This piece holds a 2.5-inch drive, 69.6 to 70.1 wide, behind the plastic front of a server tray, earths it to the bay and carries a plastic slide rail on each side. Taking the face that it is screwed against as datum, with x = 0 at its middle, six 2.2 screws with 4.4 heads hold it at x ±3.5 and y −29.5, −1.7 and 29.5; the drive begins 2.4 behind, its M3 side holes lie 12.3 and 88.9 behind at x 4.5, and 0.5 l/s of air must reach it through the middle. The bay's walls stand at y 37.5 and −39.2, the first one smooth metal for earthing, and the rails towards them are 1.8 and 3.5 thick; pulling the drive off its connector takes 60 N, which may all fall on one side, the tray must not rattle with any drive, and 200,000 are made a year on a press of 60 t.

A U of sheet steel gives both arms, the earth path and the springs in one stamping. The arms stand 70.2 apart, just over the widest drive, and its screws draw them in.

At 0.4 thick, 60 N on one arm bends the cross member at the screw head's edge: 60 × 3.6 / (12 × 0.4² / 6) = 675 MPa. So the strip is 304 half hard, with 760 MPa of yield. A harder pull on a stuck drive would bend the corner.

Two tongues in the arm at y 35 bow out 3.0 and press on the smooth wall, which earths the drive and takes up the side play. A slot splits each into two legs.

Five hooked tabs hold the rails, so these need no screws; a sixth tab folds round one rail's tip. Reliefs beside the tabs keep the bends from tearing. In the flat blank, one hook of the arm at y 35 starts at about x −4.8. So the neck's edge lies at x −4, which leaves a gap of 0.8; at x −4.6 it would leave only 0.2, too narrow to punch in 0.4 strip. Two windows, 8 wide, pass the air on either side of the middle screws.

The model, in FreeCAD:

```python
"""Frame. Stainless U that carries the drive by its SFF-8201 side holes, and hooks both rails.
z runs back from the tray's front; the face that the frame is screwed against lies at z = 28.4."""

import math

import FreeCAD as App
import Part
from FreeCAD import Vector

PLAY = 0.1
FIT = 0.2
ARM_Y, ARM_X = 35.1, (-5.5, 7.5)
HOLE_D, HOLE_X, HOLE_FIRST, HOLE_PITCH = 3.4, ARM_X[1] - 3, 40.7, 76.6
HOLE_Z = (HOLE_FIRST, HOLE_FIRST + HOLE_PITCH)
DECK, SHIELD_T, SPACER_T, FRAME_T = 26.25, 0.15, 2, 0.4
SPACER_Z = DECK + SHIELD_T
FRAME_Z = SPACER_Z + SPACER_T
SCREW_X, SCREW_Y = 3.5, (-29.5, -1.7, 29.5)
SCREWS = [(side * SCREW_X, y) for y in SCREW_Y for side in (-1, 1)]
CLEAR_D = 2.5
WINDOW_X = 4
WINDOW_END = 25
BRIDGE_HALF = 4
WINDOWS = [(-WINDOW_END, SCREW_Y[1] - BRIDGE_HALF), (SCREW_Y[1] + BRIDGE_HALF, WINDOW_END)]
RAIL_X = sum(ARM_X) / 2
RAIL_Y = ARM_Y + FRAME_T
RAIL_SEAT = {-1: 2, 1: 0.9}  # thickness under the frame's hooks
SLIDE = 1.3
CROSS_HALF, NECK_Y, SHOULDER_Z, ARM_TOP, LUG_TOP = 6, 33, 36, 131.5, 129
NECK_X = (-4, CROSS_HALF)  # leaves at least 0.8 beside the hooks in the flat blank
FRAME_R, TAB_R, CORNER_R, RELIEF = 0.6, 0.4, 0.2, 0.6
TAB_HALF, TAB_Z, TAB_W, HOOK_W = 4.6, 31.8, 2, 0.6
FAR_TAB_HALF, FAR_TAB_Z, FAR_SEAT = 4, 108, 1  # in a closed slot, it holds the far end of the rail on side -1 down and both ways across
TABS = [(side, edge, TAB_HALF, TAB_Z, RAIL_SEAT[side]) for side in (-1, 1) for edge in (-1, 1)] + [(-1, 1, FAR_TAB_HALF, FAR_TAB_Z, FAR_SEAT)]
TIP_X, TIP_LIP = (-2.7, 1), 2
ARM_TIPS = {  # corners (x, z) by side and edge
    (1, 1): [(ARM_X[1], 126, 1), (6, 126.4, 0.2), (6, LUG_TOP, 1), (2, LUG_TOP, 0.2), (2, 127.7, 0.2), (TIP_X[1], 127.7, 0.2), (TIP_X[1], ARM_TOP, 0)],
    (1, -1): [(ARM_X[0], 126.8, 1), (TIP_X[0], 126.8, 0.2), (TIP_X[0], ARM_TOP, 0)],
    (-1, 1): [(ARM_X[1], 123, 1), (5, 126, 1), (5, ARM_TOP, 0)],
    (-1, -1): [(ARM_X[0], 123, 1), (-4, 126, 1), (-4, ARM_TOP, 0)]}
TONGUE_HALF, TONGUE_GAP, CUTOUT_L = 3.6, 1.2, 16
TONGUE_SLOT_W, TONGUE_SLOT_L = 1.6, 10.5
TONGUE_ROOTS = [(94.5, 1), (60, -1)]  # z, and the way it points
TONGUE_BOW = [(0, 0), (1, 0, 1), (12.8, 3.2, 2), (14.6, 1.7)]  # along, outward; it still presses with the arms drawn onto the narrowest drive

# rotations that lay a flat outline in the xy, xz or yz plane
XY = App.Rotation()
XZ = App.Rotation(Vector(1, 0, 0), 90)
YZ = App.Rotation(Vector(1, 1, 1), 120)


def both(half, centre=0):
    return centre - half, centre + half


def mirrored(half):
    """The corners of a symmetric outline, from one half."""
    return half + [(-u, *rest) for u, *rest in half[::-1]]


def outline(corners, plane, origin):
    """Makes the face of a polygon with rounded corners, in a plane through the origin given."""
    points = [Vector(*c[:2]) for c in corners]
    edges, ends = [], []
    for i, point in enumerate(points):
        radius = sum(corners[i][2:])
        back = (points[i - 1] - point).normalize()
        ahead = (points[(i + 1) % len(points)] - point).normalize()
        half_angle = back.getAngle(ahead) / 2
        trim = radius / math.tan(half_angle)
        start, end = point + back * trim, point + ahead * trim
        if ends:
            edges.append(Part.LineSegment(ends[-1], start).toShape())
        if radius:
            middle = point + (back + ahead).normalize() * (radius / math.sin(half_angle) - radius)
            edges.append(Part.Arc(start, middle, end).toShape())
        ends += [start, end]
    edges.append(Part.LineSegment(ends[-1], ends[0]).toShape())
    face = Part.Face(Part.Wire(edges))
    face.Placement = App.Placement(origin, plane)
    return face


def span(u, v, radius=0):
    """The corners of the rectangle between two pairs of limits."""
    return [(u[i], v[j], radius) for i, j in ((0, 0), (1, 0), (1, 1), (0, 1))]


def strip(line, width):
    """The corners of a band of even width about a centre line, whose radii are the inside ones."""
    points = [Vector(*p[:2]) for p in line]
    ways = [(b - a).normalize() for a, b in zip(points, points[1:])]
    left, right = [], []
    for (u, v, *radius), back, ahead in zip(line, ways[:1] + ways, ways + ways[-1:]):
        mitre = (back + ahead) * (width / 2 / (1 + back.dot(ahead)))
        inner, outer = (radius[0], radius[0] + width) if radius else (0, 0)
        turns_left = back.cross(ahead).z > 0
        left.append((u - mitre.y, v + mitre.x, inner if turns_left else outer))
        right.append((u + mitre.y, v - mitre.x, outer if turns_left else inner))
    return left + right[::-1]


def arm_line(side):
    """Centre line (y, z) of half the frame. The arm with the tongues ends in a tab round its rail's tip."""
    y, z, top = side * (ARM_Y + FRAME_T / 2), FRAME_Z + FRAME_T / 2, ARM_TOP - FRAME_T / 2
    lip = y + RAIL_SEAT[1] + 3 * PLAY + FRAME_T
    tip = [(y, top, TAB_R), (lip, top, TAB_R), (lip, ARM_TOP - TIP_LIP)] if side > 0 else [(y, ARM_TOP)]
    return [(0, z), (y, z, FRAME_R), *tip]


def arm_edge(side, edge):
    """Corners (x, z) up one edge of an arm, with a relief round each tab."""
    x, neck = ARM_X[edge > 0], NECK_X[edge > 0]
    waist, far_waist = [RAIL_X + edge * (half - TAB_R - CORNER_R) for half in (TAB_HALF, FAR_TAB_HALF)]
    reliefs = [(neck, TAB_Z - RELIEF), (waist, TAB_Z - RELIEF), (waist, SHOULDER_Z), (x, SHOULDER_Z)]
    if (side, edge) == (-1, 1):
        low, high = FAR_TAB_Z - SLIDE - RELIEF, FAR_TAB_Z + TAB_W + RELIEF
        reliefs += [(x, low), (far_waist, low), (far_waist, high), (x, high)]
    return [(neck, FRAME_Z, 0), *[(*p, CORNER_R) for p in reliefs], *ARM_TIPS[side, edge]]


def tab_line(side, edge, half, seat):
    """Centre line (x, y) of a tab that is bent outward from an arm's edge."""
    x, y = RAIL_X + edge * (half + FRAME_T / 2), side * (ARM_Y + FRAME_T / 2)
    return [(RAIL_X, y), (x, y, TAB_R), (x, side * (RAIL_Y + seat + FIT + HOOK_W))]


def tongue_gap(root, way, length):
    """Corners (x, z) of the U that frees a tongue of this length."""
    outer = TONGUE_HALF + TONGUE_GAP
    half = [(TONGUE_HALF, length, 1), (TONGUE_HALF, 0, 0.3), (outer, 0, 0.3), (outer, CUTOUT_L, 1.5)]
    return [(RAIL_X + u, root + way * v, r) for u, v, r in mirrored(half)]


base = Vector(0, 0, FRAME_Z)
up = Vector(0, 0, FRAME_T)
plan = outline(span(both(CROSS_HALF), both(NECK_Y), CORNER_R), XY, base).extrude(up)
plan = plan.fuse(outline(span(NECK_X, both(ARM_Y)), XY, base).extrude(up))
for window in WINDOWS:
    plan = plan.cut(outline(span(both(WINDOW_X), window, CORNER_R), XY, base).extrude(up))
for x, y in SCREWS:
    plan = plan.cut(Part.makeCylinder(CLEAR_D / 2, FRAME_T, Vector(x, y, FRAME_Z)))
for side in (-1, 1):
    start, out = Vector(0, side * (ARM_Y - FRAME_R), 0), Vector(0, side * 5, 0)
    arm = outline(arm_edge(side, 1) + arm_edge(side, -1)[::-1], XZ, start).extrude(out)
    for z in HOLE_Z:
        arm = arm.cut(Part.makeCylinder(HOLE_D / 2, 5, start + Vector(HOLE_X, 0, z), out))
    for root, way in TONGUE_ROOTS if side > 0 else []:
        cutout = span(both(TONGUE_HALF, RAIL_X), (root, root + way * CUTOUT_L))
        arm = arm.cut(outline(cutout, XZ, start).extrude(out))
    plan = plan.fuse(arm)

frame = (
    outline(strip(arm_line(-1)[:0:-1] + arm_line(1)[1:], FRAME_T), YZ, Vector(-ARM_X[1], 0, 0))
    .extrude(Vector(2 * ARM_X[1], 0, 0))
    .common(plan)
    .removeSplitter()
)

# earthing tongues, which press on the bay's wall
start, out = Vector(0, ARM_Y, 0), Vector(0, 5, 0)
for root, way in TONGUE_ROOTS:
    bow = [(ARM_Y + FRAME_T / 2 + outward, root + way * along, *r) for along, outward, *r in TONGUE_BOW]
    tongue = outline(strip(bow, FRAME_T), YZ, Vector(RAIL_X - TONGUE_HALF, 0, 0)).extrude(Vector(2 * TONGUE_HALF, 0, 0))
    gap = outline(tongue_gap(root, way, TONGUE_BOW[-1][0] + PLAY), XZ, start).extrude(out)
    slot = outline(
        span(both(TONGUE_SLOT_W / 2, RAIL_X), (root, root + way * TONGUE_SLOT_L), CORNER_R), XZ, start
    ).extrude(out)
    frame = frame.fuse(tongue).cut(gap).cut(slot)

# tabs, each with a hook over a seat in the rail
for side, edge, half, z, seat in TABS:
    line = tab_line(side, edge, half, seat)
    tab = outline(strip(line, FRAME_T), XY, Vector(0, 0, z)).extrude(Vector(0, 0, TAB_W))
    x, y = line[-1]
    hook = outline(
        span(both(FRAME_T / 2, x), (y, y - side * HOOK_W)), XY, Vector(0, 0, z)
    ).extrude(Vector(0, 0, PLAY - SLIDE))
    frame = frame.fuse(tab).fuse(hook)

result = frame.removeSplitter()
Part.show(result)
```
